- Job: a block on a robot's lower arm that ends the shoulder joint's swing against two fixed pins.
- Datum: the joint's axis and the flat inner face of the arm.
- Arm: two M8 threads, 123 mm up from the axis and 30 mm either side of the centreline.
- Pins: 20 mm steel, 123 mm from the axis, at 117 degrees one way and 187 degrees the other from upright. They end 3 mm short of the arm's face.
- Free swing wanted: at least 250 degrees.
- Room: the bracket that holds the pins is 29 mm from the arm's face. A round rim of 106 mm radius lies inside the pins.
- Load: the drive's peak of 2,200 N m about the axis, in a crash only.
- 80 a year. Half of them sit higher on the arm, on equal threads, and carry no stop load.

The pins stand 304 degrees apart, so the block may use up 27 degrees at each end. At 88 mm long with 8 mm corners, it meets each pin 25.3 degrees early, which leaves 253 degrees.

It is 26 mm wide, so its inner edge runs at 110 mm, clear of the 106 mm rim. At 25 mm high it overlaps the pins by 22 mm and passes the bracket with 4 mm to spare.

The drive's peak puts 2,200 / 0.123 = 17.9 kN on one corner. If the two M8 screws took it all in shear, they would see about 245 MPa. An impact at full speed adds to this and is still to be tested. The corner itself will dent. I accept that in 6061-T6: the block is a simple milled piece, and two screws free it. The screw heads are sunk 8 mm, flush with the top.

The model, in OpenSCAD:

```openscad
/* Arm stop. The origin is the middle of its foot: z = 0 is the arm's inner face, and the joint's axis runs parallel to Z at x = 0, y = 123. */

$fn = 96;
eps = 0.01;

CLEAR = 9;  // M8, ISO 273
HEAD = 13;  // M8, ISO 4762
FITTING_SCREWS = [[-30, 0], [30, 0]];
ARM_STOP = [88, 26, 8];  // length, width, corner radius
HEIGHT = 25;
SUNK = 8;

module oblong(length, width, r) {
    offset(r = r)
        square([length - 2 * r, width - 2 * r], center = true);
}

// A screw's hole down from z = 0, with room for its head.
module counterbore(sunk, depth) {
    translate([0, 0, -depth - eps])
        cylinder(d = CLEAR, h = depth + 2 * eps);
    translate([0, 0, -sunk])
        cylinder(d = HEAD + 2, h = sunk + eps);
}

difference() {
    linear_extrude(HEIGHT)
        oblong(ARM_STOP[0], ARM_STOP[1], ARM_STOP[2]);
    for (spot = FITTING_SCREWS)
        translate([spot[0], spot[1], HEIGHT])
            counterbore(SUNK, HEIGHT);
}
```
